This shaft carries a blind motor's chain wheel on its free end and brings it the gearbox's torque.

Positions along the axis, in mm from the unit's back face:
- Chain wheel from 1.8 to 14.8, pushed on by the user from behind. D-bore 6, 4.52 across the flat. The chain pulls sideways at 6.3 with 117 N.
- Flanged bush, bore 6, from 15.3 to 21.3; its flange faces the gearbox.
- Output gear from 26 to 31.5, slid on from the front. D-bore 6.07, 5.1 across the flat.
- Plain bush, bore 4, from 31.8 to 35.8.

Torque is 1.35 N m rated and 1.63 N m at most, at up to 54 rpm in both directions. The shaft must stay put endways between the bushes. 100,000 a year.

Everything on this part is round except two flats, so it is turned from bar and then milled. Stainless 420 is strong enough and doesn't rust where the shaft is open to the room.

A collar, 8 across, from 21.4 to 26 does two jobs: it runs against the bush's flange and gives the gear a shoulder. The shoulder of the 4 mm spigot, at 31.5, stops against the second bush. Both ends are thus held without clips.

The rear flat leaves 4.5 and runs to 15, along the whole chain wheel. The gear's flat leaves 5. Running diameters are 0.03 under the bores.

The weak section is the end of the rear flat. The bending moment there is 117 × 8.7 = 1,018 N mm. Taken as a 4.5 round, that gives 114 MPa, plus 75 MPa of shear at the rated torque: about 170 MPa combined, well below yield.

The part in FreeCAD (millimetres):

```python
"""Output shaft."""

import FreeCAD as App
import Part
from FreeCAD import Vector

OUTPUT_W = 5.5
OUTPUT_Z = 26
SHAFT_D, SHAFT_FLAT, SHAFT_PLAY, COLLAR_D, SPIGOT_D, SHAFT_LEAD = 6, 4.5, 0.03, 8, 4, 0.4
SEAT_FLAT = 5
BUSH_FLANGE_T = 2
BUSH_Z = 19.3
SMALL_BUSH_L = 4
END_FLOAT = 0.3
SMALL_BUSH_Z = OUTPUT_Z + OUTPUT_W + END_FLOAT  # it keeps the output gear on its seat
SHAFT_Z0, FLAT_END, COLLAR_Z, SPIGOT_Z, SHAFT_Z1 = 1.9, 15, BUSH_Z + BUSH_FLANGE_T + 0.1, OUTPUT_Z + OUTPUT_W, SMALL_BUSH_Z + SMALL_BUSH_L


def slab(x0, x1, y0, y1, z0, z1):
    """A straight pocket between two corners."""
    return Part.makeBox(x1 - x0, y1 - y0, z1 - z0, Vector(x0, y0, z0))


r, spigot, lead = (SHAFT_D - SHAFT_PLAY) / 2, (SPIGOT_D - SHAFT_PLAY) / 2, SHAFT_LEAD
points = [(0, SHAFT_Z0), (r - lead, SHAFT_Z0), (r, SHAFT_Z0 + lead), (r, COLLAR_Z), (COLLAR_D / 2, COLLAR_Z), (COLLAR_D / 2, OUTPUT_Z), (r, OUTPUT_Z),
          (r, SPIGOT_Z - lead), (r - lead, SPIGOT_Z), (spigot, SPIGOT_Z), (spigot, SHAFT_Z1 - lead), (spigot - lead, SHAFT_Z1), (0, SHAFT_Z1)]
profile = Part.Face(Part.makePolygon([Vector(x, 0, z) for x, z in points + points[:1]]))
shaft = profile.revolve(Vector(0, 0, 0), Vector(0, 0, 1), 360)
shaft = shaft.cut(slab(-COLLAR_D, COLLAR_D, SHAFT_FLAT - SHAFT_D / 2, COLLAR_D, SHAFT_Z0, FLAT_END))  # drives the chain wheel
shaft = shaft.cut(slab(-COLLAR_D, COLLAR_D, SEAT_FLAT - r, COLLAR_D, OUTPUT_Z, SPIGOT_Z))  # takes the gear's torque

result = shaft.removeSplitter()
Part.show(result)
```
